Needed: the piece that joins a walking robot's knee servo to the tube of its foot. The datum is the knee axis, with the shin upright.
- The servo sits in a mount whose flat outer face is vertical, 14.7 mm outboard of the axis. Its bolt pattern is centred 18.55 mm below the axis: an 8 mm hole and four No. 2 holes on a 16.7 mm circle. The mount ends 19.65 mm below that centre.
- The foot tube's hub has a flat horizontal flange, 22 mm across, with four No. 2 holes on the same circle. The tube's axis must pass through the knee axis.
- Leave the flange as high as the mount allows, to keep the leg short.
- The floor's 12.4 N bends the corner between the two faces with 0.45 N m.
- Indoor use, with knocks from students; 1,200 a year.

Two flat faces at a right angle call for a single bend. I take 1.6 mm 5052-H32, cut by laser, folded once with a 1.6 mm inside radius and anodised black.

The upright lies on the mount's outer face, so its own outside is 14.7 + 1.6 = 16.3 mm from the knee axis. The foot's pattern is centred at that same 16.3 mm, which puts the tube under the knee.

The foot's underside is 23.5 mm below the upright's pattern. The bend takes up the last 3.2 mm, so the upright is flat down to 20.3 mm and the mount, ending at 19.65, doesn't ride on the radius. Any shorter by a millimetre, and it would.

At 24.5 mm wide the section resists with 10.5 mm³, so 0.45 N m makes 43 MPa. Both arms end in a half circle about their pattern, which covers the 22 mm flange and leaves no corners to catch.

The model, in CadQuery:

```python
"""L bracket. The foot lies on z = 0 toward +x, the upright on x = 0. The knee axis runs along y at x = 16.3, z = 42.05."""

import math
import cadquery as cq

SHEET = 1.6
BEND_R = 1.6                                # inside
BEND = BEND_R + SHEET                       # from a face's outside to the end of its bend
WIDTH = 24.5                                # of both arms
BIG_HOLE, SMALL_HOLE, HOLE_CIRCLE = 8, 2.3, 16.7
HOLE_R = HOLE_CIRCLE / 2
AXIS_H = 14.7                               # from the mount's outer face to the knee axis
L_RISE, L_REACH = 23.5, AXIS_H + SHEET      # from the outer faces to the patterns


def bend_section(inside=BEND_R, outside=BEND):
    """A quarter turn of the sheet; its outer faces run along +x and +y from the origin."""
    diagonal = math.sqrt(0.5)
    outer_mid = outside - outside * diagonal
    inner_mid = outside - inside * diagonal
    return (
        cq.Workplane("XZ")
        .moveTo(outside, 0)
        .threePointArc((outer_mid, outer_mid), (0, outside))
        .lineTo(outside - inside, outside)
        .threePointArc((inner_mid, inner_mid), (outside, outside - inside))
        .close()
    )


def arm(plane, reach):
    """An arm from the end of its bend to its round end, with a large hole and four for 2-56 screws; x = 0 is the outside of the other arm."""
    half = WIDTH / 2
    return (
        cq.Workplane(plane)
        .moveTo(BEND, -half)
        .lineTo(reach, -half)
        .threePointArc((reach + half, 0), (reach, half))
        .lineTo(BEND, half)
        .close()
        .center(reach, 0)
        .circle(BIG_HOLE / 2)
        .polarArray(HOLE_R, 0, 360, 4)
        .circle(SMALL_HOLE / 2)
        .extrude(SHEET)
    )


foot = arm(cq.Plane.XY(), L_REACH)
bend = bend_section().extrude(WIDTH / 2, both=True)
upright = arm(cq.Plane(origin=(0, 0, 0), xDir=(0, 0, 1), normal=(1, 0, 0)), L_RISE)

result = foot.union(bend).union(upright)
```
